A robot's wrist tilts between two aluminium cheeks. On one side, a 30 × 42 × 7 mm ball bearing and a 30 × 37 × 4 mm oil seal have to be held in the cheek by the part wanted here, 1,000 a year. Measured outward from the wrist's middle, the cheek starts at 22 mm, has a 46 mm bore to 23 mm, then a 52 mm bore to 27.5 mm, where the reducer's space begins. The tilting body faces it at 21.5 mm, with a recess 46 mm wide down to 17.5 mm and 42 mm wide down to 14 mm. The bearing carries up to 1.2 kN across the axis, and its preload pushes the outer ring toward the middle. Reducer oil reaches the bearing.

Only 4.5 mm of the cheek's bore is available, less than the bearing's width. The bush therefore reaches out of the cheek into the recess of the tilting body, and carries the bearing partly in one and partly in the other. The seal sits deeper still.

Outside, it steps from 52 mm in the cheek to 45 and 41 mm in the recess, which leaves 0.5 mm round the moving body. The large step bears on the cheek's shoulder at 23 mm, so the preload pushes the bush home. It is pressed in with 0.06 mm of interference. Inside, the 42 mm seat ends at a shoulder at 19.5 mm, and the 37 mm seal bore follows.

The press fit squeezes the bush at about 18 N/mm², which closes the 42 mm seat by 42 × 2 × 18 × 52² / (210,000 × (52² − 42²)) = 0.02 mm. In a seat ground to a plain 42 mm, the bearing, which goes in afterwards, would sit up to 0.02 mm tight instead of sliding to its shoulder. The seat is therefore ground to 42.02 to 42.03 mm before the bush is pressed in, and closes to a push fit. The model has it at 42.025 mm.

The wall beside the bearing is just 1.5 mm. Its ring section is π × 43.5 × 1.5 = 205 mm², so 1.2 kN is about 6 N/mm² in shear. At this thickness I want steel for its stiffness: 42CrMo4, turned from hollow bar and ground at the seats.

The model, in CadQuery:

```python
"""Bearing bush."""

import cadquery as cq

LEAD_IN = 0.4
PRESS = 0.04
BALL_BEARINGS = {"684": (4, 9, 4), "688": (8, 16, 5), "695": (5, 13, 4), "698": (8, 19, 6), "6805": (25, 37, 7), "6806": (30, 42, 7), "6808": (40, 52, 7)}
HUB_FOOT = 14
HUB_SEAL = 37
HUB_BEARING_Y = 19.5
BUSH_D = 52
BUSH_SEAT = (23, 27.5)
BUSH_CLOSING = 0.025  # the bearing's seat is ground wider by this, +-0.005, as the press fit closes it by 0.02

start = HUB_FOOT + 0.5
shoulder = HUB_BEARING_Y - 1.5
foot_r = (HUB_SEAL + 4) / 2
body_r = (BUSH_D - 7) / 2
seat_r = (BUSH_D + 1.5 * PRESS) / 2
seal_r = HUB_SEAL / 2
bearing_r = (BALL_BEARINGS["6806"][1] + BUSH_CLOSING) / 2

# (radius, z), with a lead-in on each edge that stands out
outer = [
    (foot_r - LEAD_IN, start),
    (foot_r, start + LEAD_IN),
    (foot_r, shoulder),
    (body_r - LEAD_IN, shoulder),
    (body_r, shoulder + LEAD_IN),
    (body_r, BUSH_SEAT[0]),
    (seat_r - LEAD_IN, BUSH_SEAT[0]),
    (seat_r, BUSH_SEAT[0] + LEAD_IN),
    (seat_r, BUSH_SEAT[1] - LEAD_IN),
    (seat_r - LEAD_IN, BUSH_SEAT[1]),
]
inner = [
    (seal_r + LEAD_IN, start),
    (seal_r, start + LEAD_IN),
    (seal_r, HUB_BEARING_Y - LEAD_IN),
    (seal_r + LEAD_IN, HUB_BEARING_Y),
    (bearing_r, HUB_BEARING_Y),
    (bearing_r, BUSH_SEAT[1] - LEAD_IN),
    (bearing_r + LEAD_IN, BUSH_SEAT[1]),
]

result = (
    cq.Workplane("XZ")
    .polyline(outer + inner[::-1])
    .close()
    .revolve(360, (0, 0, 0), (0, 1, 0))
)
```
